A belt pulley in a robot's forearm drives a wrist tube through a short hollow shaft. Take the front face of its front bearing as zero, forward positive. Two 20 × 32 × 7 mm bearings lie at −7 to 0 and −21 to −14 mm. The pulley, 20 mm bore with a 2 mm keyway, sits behind them, its key centred at −27 mm; a bearing inside the pulley begins at −33.5 mm. In front, the tube plugs in with 42 involute teeth of module 0.5, in mesh from 40 to 56 mm. A 15 mm shaft turns inside, carried by a 20 mm bearing at 3 to 6.5 mm, and widens to 18.5 mm ahead of it. The bore around the stub is 29 mm. Peak torque is 0.91 Nm at 4,600 rpm. The need is 400 a year.

The stub is a stepped sleeve, 89 mm long, turned from C45. Its rear end stops at −33 mm, 0.5 mm short of the pulley's bearing. The bearing seats are ground to 20.01 mm, because the rings turn under the belt's pull, while the pulley's seat is 19.98 mm so that it slides on. A 23 mm collar stops the front bearing's inner ring without touching the outer one.

Behind, a 16 mm bore clears the inner shaft. From 3 mm on it opens to 20.02 mm, which seats the inner bearing and gives the wider part of that shaft room. The socket's teeth take up the last 17 mm. They can't be broached: their roots reach 22.2 mm, and the 20.02 mm bore behind them would stop a broach. They are shaped instead, and since that bore alone would leave the shaping tool no run-out, a groove 22.6 mm in diameter and 4 mm wide is turned behind them first, from 35 to 39 mm. It clears the roots by 0.2 mm all round and leaves 2.2 mm of wall. At 27 mm outside, 2.4 mm of wall remains over the teeth, and the sleeve clears its housing by 1 mm all round.

Under the key seat the wall is only 0.8 mm, but the key pushes with just 0.91 / 0.01 = 91 N.

The model, in FreeCAD:

```python
"""Roll stub. z points forward, and the front face of the front bearing, the brief's zero, lies at z = 20."""

import math
import FreeCAD as App
import Part
from FreeCAD import Vector

LEAD = 0.5  # lead-in chamfer
FIT = 0.02  # play of a sliding or bonded seat
KEY_W, KEY_L, KEY_GAP = 2, 8, 0.2  # the wrist trains' square keys, DIN 6885 A
KEYWAYS = {20: (KEY_W, 11)}  # by bore: width, and depth from the axis
BEARINGS = {"6702": (15, 21, 4), "6804": (20, 32, 7)}  # bore, outside, width


def polar(radius, angle):
    return Vector(radius * math.cos(math.radians(angle)), radius * math.sin(math.radians(angle)), 0)


ARM_REAR = -47
BELT_STEP = 13.5
BELT_X = {"A4": ARM_REAR + 2.5 + 2 * BELT_STEP}
BULKHEAD_X = -2
ROLL_TUBE = (20, 16)
MODULE, TEETH = 0.5, 42
TIP, LENGTH, BELL = 60, 16, 27  # where the shaft ends, the length in mesh, the socket's outside
SPLINE_FLOAT = 1
STUB_SPACER = (23, 7)  # between the roll stub's two bearings


def steps(start, *lengths, inside=False, lead=LEAD):
    """The line of a turned face, from (diameter, up to z) steps, with its outer corners chamfered."""
    way, line, z0 = (-1 if inside else 1), [], start
    for k, (d, z1) in enumerate(lengths):
        before, after = (min(lead, way * (d - lengths[j][0]) / 2) if 0 <= j < len(lengths) else lead for j in (k - 1, k + 1))
        line += [(d - 2 * way * before, z0), (d, z0 + before)] if before > 0 else [(d, z0)]
        line += [(d, z1 - after), (d - 2 * way * after, z1)] if after > 0 else [(d, z1)]
        z0 = z1
    return [p for k, p in enumerate(line) if k == 0 or math.dist(p, line[k - 1]) > 1e-6]


def turned(outside, inside):
    """Revolves the section between an outer and an inner line."""
    points = [Vector(d / 2, 0, z) for d, z in outside + inside[::-1]]
    section = Part.Face(Part.makePolygon(points + points[:1]))
    return section.revolve(Vector(0, 0, 0), Vector(0, 0, 1), 360)


def key_floor(d):
    return KEYWAYS[d][1] - KEY_GAP - KEY_W


def key_seat(d, z):
    """The room of a round-ended key, sunk into the +x side of a shaft."""
    x, r, h = key_floor(d), KEY_W / 2, (KEY_L - KEY_W) / 2
    outline = Part.Wire([
        Part.LineSegment(Vector(x, r, z - h), Vector(x, r, z + h)).toShape(),
        Part.Arc(Vector(x, r, z + h), Vector(x, 0, z + h + r), Vector(x, -r, z + h)).toShape(),
        Part.LineSegment(Vector(x, -r, z + h), Vector(x, -r, z - h)).toShape(),
        Part.Arc(Vector(x, -r, z - h), Vector(x, 0, z - h - r), Vector(x, r, z - h)).toShape(),
    ])
    return Part.Face(outline).extrude(Vector(d / 2 - x, 0, 0))


STUB_BEARINGS = [BULKHEAD_X + 1 + k * (BEARINGS["6804"][2] + STUB_SPACER[1]) for k in (0, 1)]


def involute_half(module, teeth, radius, backlash):
    """Half the angle of a 20 degree tooth at a radius."""
    pitch, alpha = module * teeth / 2, math.radians(20)
    at = math.acos(min(1, pitch * math.cos(alpha) / radius))
    return math.degrees((math.pi * module / 2 - backlash) / (2 * pitch) + math.tan(alpha) - alpha - math.tan(at) + at)


def across(modules):
    """The diameter that lies so many modules outside the spline's pitch circle."""
    return round(MODULE * (TEETH + 2 * modules), 3)


SOCKET_START, SOCKET_END = TIP - SPLINE_FLOAT, TIP + LENGTH


def socket_section():
    """The corners of the toothed room that is cut out of the socket."""
    flank = [(r, involute_half(MODULE, TEETH, r, 0)) for r in (across(h) / 2 for h in (-1.1, -0.5, 0, 0.6, 1.2))]
    return [polar(r, 360 * k / TEETH + way * half) for k in range(TEETH) for way in (-1, 1) for r, half in flank[::-way]]


def socket():
    points = socket_section()
    room = Part.Face(Part.makePolygon(points + points[:1])).extrude(Vector(0, 0, SOCKET_END - SOCKET_START))
    return room.translated(Vector(0, 0, SOCKET_START))


STUB_END = BELT_X["A4"] + BEARINGS["6702"][2] + 0.5
PULLEY_KEY = STUB_END + 6
BELL_X = STUB_BEARINGS[1] + BEARINGS["6804"][2]  # the roll stub's shoulder
BELL_FLOOR = BELL_X + 3
STUB_SEAT = ROLL_TUBE[0] + 0.01  # k5, for the 6804 bearings
SHAPER_GROOVE = (across(1.6), 4)  # run-out behind the socket's teeth, which are shaped: diameter, width
ROLL_STUB_LINES = (steps(STUB_END, (ROLL_TUBE[0] - FIT, STUB_BEARINGS[0]), (STUB_SEAT, BELL_X), (STUB_SPACER[0], BELL_X + 1),
                         (BELL, SOCKET_END), lead=0.3),
                   steps(STUB_END, (ROLL_TUBE[1], BELL_FLOOR), (across(-1) + FIT, SOCKET_START - SHAPER_GROOVE[1]),
                         (SHAPER_GROOVE[0], SOCKET_START), (across(-1) + FIT, SOCKET_END), inside=True))

stub = turned(*ROLL_STUB_LINES)
stub = stub.cut(key_seat(ROLL_TUBE[0], PULLEY_KEY))
stub = stub.cut(socket())

result = stub
Part.show(result)
```
